Carton blanks 336 mm high and 3 mm thick stand in a sloping magazine and are pulled out singly through an opening in its front panel. Heights count from the blanks' lower edge, up the panel. The opening is 600 mm wide and reaches to 400; two holes for M5 screws lie at 425, 270 mm to either side of the middle. The stack reaches into the opening, and its first blank is flush with the panel's face that looks away from the stack. This part, on that face, closes the gap above the blanks and stops a blank from riding up as it leaves. A swinging arm takes each blank, whose top edge rises 0.24 mm for every millimetre forward. Later blanks will be up to 380 mm high. Twenty a year, in a hall wiped daily.

The part must come close to the blanks without catching them, and it must move up for taller ones. A flat piece of 3 mm stainless sheet, laser-cut, does both.

Its middle carries a tongue 100 mm wide whose edge lies at 339, 3 mm above the stack. A leaving blank passes its own 3 mm and the sheet's 3 mm; over those 6 mm it rises 1.4 mm, so it gets through. A tongue that lapped the blank would make each one bend. Beside the tongue the edge steps up to 348 and then to 355.

The sheet is 620 mm wide and reaches to 453, so it overlaps the opening by 10 mm at each side and 53 mm above. Two upright slots, 5.5 mm wide, let it slide 50 mm up, enough for blanks of 386 mm, and 6 mm down. All corners are rounded by 3 mm.

The model, in build123d:

```python
"""Top clip. Closes the opening over the stack, and its tongue keeps the blanks down; it slides up for taller blanks."""

from build123d import *

T3 = 3.04
CLEAR = {4: 4.5, 5: 5.5, 6: 6.6, 8: 9, 10: 11, 24: 25}  # clearance holes, ISO 273
TRAY_W = 256
FLAP = 40
BLANK_W = TRAY_W + 2 * FLAP
BACK_OPEN_X = 300
CLIP_GAP = (3, 12, 19)  # from the stack up to the top clip's tongue, its shoulders and its ends
CLIP_TOP, CLIP_SCREW_X, CLIP_SCREW_Z, CLIP_SLOT = 453, 270, 425, (-50, 6)
CUT = Mode.SUBTRACT


def pair(half, middle=0):
    return middle - half, middle + half


def outline(*points, r=0):
    with BuildSketch() as shape:
        Polygon(*points, align=None)
        if r:
            fillet(shape.vertices(), r)
    return shape.sketch if shape.sketch.faces()[0].normal_at().Z > 0 else Sketch([-shape.sketch.faces()[0]])


tongue, shoulder, end = (BLANK_W + gap for gap in CLIP_GAP)  # it doesn't lap the first blank, which rises as the picker swings
half = [(50, tongue), (50, shoulder), (120, shoulder), (120, end), (BACK_OPEN_X + 10, end), (BACK_OPEN_X + 10, CLIP_TOP)]
with BuildPart() as p:
    with BuildSketch(Plane.XZ):
        add(outline(*half, *[(-x, z) for x, z in half[::-1]], r=3))
        with Locations(*[(x, CLIP_SCREW_Z + sum(CLIP_SLOT) / 2) for x in pair(CLIP_SCREW_X)]):
            SlotCenterToCenter(CLIP_SLOT[1] - CLIP_SLOT[0], CLEAR[5], rotation=90, mode=CUT)
    extrude(amount=T3)

result = p.part
```
